- Carries a drone's battery pack below and an instrument above.
- Datum: aircraft centre, nose toward -y.
- Hangs on four 6 mm posts with M3 threads, at (±18, -80) and (±60.3, 55.6).
- Pack: 168 x 65 mm, 1.2 kg, under the tray from y = -74 to 94. Two hook-and-loop straps, 20 mm wide, hold it at y = -64 and 82.
- Pad: rubber, 3 mm thick and 46 mm wide, glued under the tray as the pack's seat. Its 8 mm holes take the heads of the instrument's screws; button heads, 1.65 mm high, stay clear of the pack.
- Instrument: 0.5 kg on top, with M3 screws on a 30.5 mm square centred at (0, -16).
- A hard landing multiplies these weights by about 11; the worst post then carries 60 N.
- Showers, grit, and a pack change after every flight.
- 30 a year; cost matters more than the last gram.

The rear posts stand far apart and the front ones close together, so the tray is a narrow strip with two wings. The strip is 52 to 56 mm wide over most of its length, less than the pack, so the straps run from their slots round the pack's own edges.

Each wing carries 60 N about 32 mm out from the strip. Its root is 29 mm wide and 2 mm thick: 1,920 N mm on 19.3 mm³ is 99 MPa. The wing narrows toward the post, as the bending does.

Each strap has a pair of slots, 22 x 5 mm, at x = ±20 in front and ±12 at the rear. The 22 mm lets a 20 mm strap through without folding, and the slots' corners are rounded by 1 mm.

Laser-cut 7075 gives outline, slots and 3.4 mm holes in one cut. Carbon laminate would save about 30 g, but costs more.

CAD program (CadQuery, mm):

```python
"""Battery tray."""

import math
import cadquery as cq

ARMS = {"nose": 270, "left": 150, "right": 30}
M3_CLEAR = 3.4
PLATE_T = 2
POST_STATION = 80
POST_SIDE = 18
TRAY = [(26, -88), (28, -54), (28, 41), (66, 51), (65, 62), (28, 70), (24, 100)]
STRAP_Y = -64
TRAY_CORNER, TRAY_SLOT, TRAY_SLOTS = 2, (22, 5), [(20, STRAP_Y), (12, 82)]
PAYLOAD_Y, PAYLOAD_PITCH = -16, 30.5  # the spare payload stands on the tray, near the centre of thrust, on the usual 30.5 square of M3 screws
PAYLOAD_SCREWS = [(s * PAYLOAD_PITCH / 2, PAYLOAD_Y + t * PAYLOAD_PITCH / 2) for s in (-1, 1) for t in (-1, 1)]


def on_arm(angle, along, side=0):
    """The place in plan that lies so far along an arm and so far to its left."""
    c, s = math.cos(math.radians(angle)), math.sin(math.radians(angle))
    return (along * c - side * s, along * s + side * c)


def both_sides(half):
    """A closed outline from its +x half."""
    return [*half, *[(-x, y) for x, y in reversed(half)]]


TRAY_POSTS = [on_arm(ARMS[arm], POST_STATION, s * POST_SIDE) for arm, s in (("nose", -1), ("nose", 1), ("left", -1), ("right", 1))]

slots = (
    cq.Workplane("XY")
    .pushPoints(both_sides(TRAY_SLOTS))
    .rect(TRAY_SLOT[1], TRAY_SLOT[0])
    .extrude(PLATE_T)
    .edges("|Z")
    .fillet(1)
)

tray = (
    cq.Workplane("XY")
    .polyline(both_sides(TRAY))
    .close()
    .extrude(PLATE_T)
    .edges("|Z")
    .fillet(TRAY_CORNER)
    .faces(">Z")
    .workplane(origin=(0, 0, 0))
    .pushPoints([*TRAY_POSTS, *PAYLOAD_SCREWS])
    .hole(M3_CLEAR)
    .cut(slots)
)

result = tray
```
